This arm carries one sprung drive wheel of a tote robot and works a shock absorber as a bell crank. Take the axle as origin, y toward the pivot, z up.

- Wheel reducer: 90 mm spigot on the axle, 120 mm flange on the arm's outer face, six M6 screws on a 106 mm circle.
- Pivot hub: 36 mm seat at y 255, z -10.
- Absorber pin: 10 mm, at y 255, z 85. The arm holds its inner end, and a cheek welded on the hub holds its outer end.
- Polyurethane stops, 32 mm across: one meets the upper edge at y 5, z 66 with the wheel 4.5° up, the other the lower edge at y 97, z -18 with it 6° down.

The tyre is 50 mm wide, and its middle runs 40 mm outside the outer face, on the floor 100 mm below the axle. It brings up to 900 N upward and 540 N sideways when the robot turns. The absorber pushes with up to 2,200 N. Dry floors. We need 600 a year.

Sideways scrub is the hard case, since it bends a flat arm the weak way. Between wheel and hub, 205 mm from the axle, 540 N makes 111 N m. A plate 12 mm thick and 69 mm deep there has 1,656 mm³ that way, so it sees 67 MPa. The upward load adds 20 MPa. S355 carries this with room for the twist from the offset tyre.

A flat plate can be laser-cut in one piece, bell crank included, with no weld between the wheel and the arm's end of the absorber pin. About half the absorber's push still reaches the arm through the cheek and the hub's welds. The reducer's 90 mm seat is then bored to size, and the six M6 holes tapped. The pivot hole is 36.4 mm, so the hub drops in and is welded. The pin hole is cut undersize and reamed after welding, through arm and cheek together, since the hub's 0.4 mm of play would leave two finished holes out of line.

Round the axle the outline reaches 66 mm, which backs the whole reducer flange. The same edge runs straight where the upper stop meets it. Below, the arm is cut up to 18 mm under the axle for the lower stop, with a straight run on both sides of the contact.

The part in build123d (millimetres):

```python
"""Swing arm."""

import math
from functools import cache
from build123d import *

X = Vector(1, 0, 0)
Y = Vector(0, 1, 0)
CUT = Mode.SUBTRACT
SLIP = 0.03  # a reamed hole over or under its pin
WHEEL_D = 200
AXLE_Z = WHEEL_D / 2
ARM_X = (288, 300)
PIVOT, EYE = (255, 90), (255, 185)  # y from the axle and z from the floor, of the swing arm's pin and absorber eye; on so long an arm, braking takes little load off the wheel
ARM_HEAD = 66
ARM_WAIST = 18
ABSORBER_PIN_D = 10
HUB_GEAR_D = 90
HUB_GEAR_PCD = 106


def at(point, way, across=None):
    """A place whose z points along way."""
    return Plane(point, x_dir=across, z_dir=way).location


def ring(pcd, count, start=0):
    return [(pcd / 2 * math.cos(a), pcd / 2 * math.sin(a)) for a in (math.radians(start + 360 * k / count) for k in range(count))]


def across(axis, span):
    """The sketch plane square to an axis, from which an extrusion covers span. Its coordinates are y z, x z or x y."""
    return Plane.YZ.offset(min(span)) if axis is X else Plane.XZ.offset(-max(span)) if axis is Y else Plane.XY.offset(min(span))


def outline(plane, corners):
    """A closed outline; a third number rounds that corner."""
    with BuildSketch(plane) as sketch:
        with BuildLine():
            Polyline([c[:2] for c in corners], close=True)
        make_face()
        for radius in {c[2] for c in corners if len(c) > 2 and c[2]}:
            spots = [Vector(c[:2]) for c in corners if c[2:] == (radius,)]
            fillet([v for v in sketch.vertices() if any((Vector(v) - s).length < 1e-6 for s in spots)], radius)
    return sketch.sketch


def slab(axis, span, corners, mode=Mode.ADD):
    plane = across(axis, span)
    extrude(outline(plane, corners), abs(span[1] - span[0]), dir=plane.z_dir, mode=mode)


def rods(places, d, span, mode=Mode.ADD):
    with Locations(*[p * Pos(0, 0, sum(span) / 2) for p in places]):
        Cylinder(d / 2, abs(span[1] - span[0]), mode=mode)


def holes(places, d, depth):
    rods(places, d, (-depth, 0), CUT)


ARM_T = ARM_X[1] - ARM_X[0]
HUB_SEAT = 36


@cache
def make_swing_arm():
    """A bell crank across x, with the axle at its origin."""
    pivot, eye = [(y, z - AXLE_Z) for y, z in (PIVOT, EYE)]
    head, waist, heel = ARM_HEAD, -ARM_WAIST, pivot[1] - 30
    with BuildPart() as arm:
        slab(X, (0, ARM_T), [(-head, -head, 60), (40, -head, 40), (76, waist, 15), (150, waist, 60), (pivot[0] - 30, heel, 40), (pivot[0] + 32, heel, 25),
                             (eye[0] + 15, eye[1] + 16, 12), (eye[0] - 18, eye[1] + 16, 12), (eye[0] - 40, 32, 20), (30, head, 60), (-head, head, 60)])
        holes([at((ARM_T, 0, 0), X)], HUB_GEAR_D, ARM_T)
        holes([at((ARM_T, *pivot), X)], HUB_SEAT + 0.4, ARM_T)
        holes([at((ARM_T, *eye), X)], ABSORBER_PIN_D + SLIP, ARM_T)
        holes([at((ARM_T, y, z), X) for z, y in ring(HUB_GEAR_PCD, 6, 30)], 6, ARM_T)
    return arm.part


result = make_swing_arm()
```
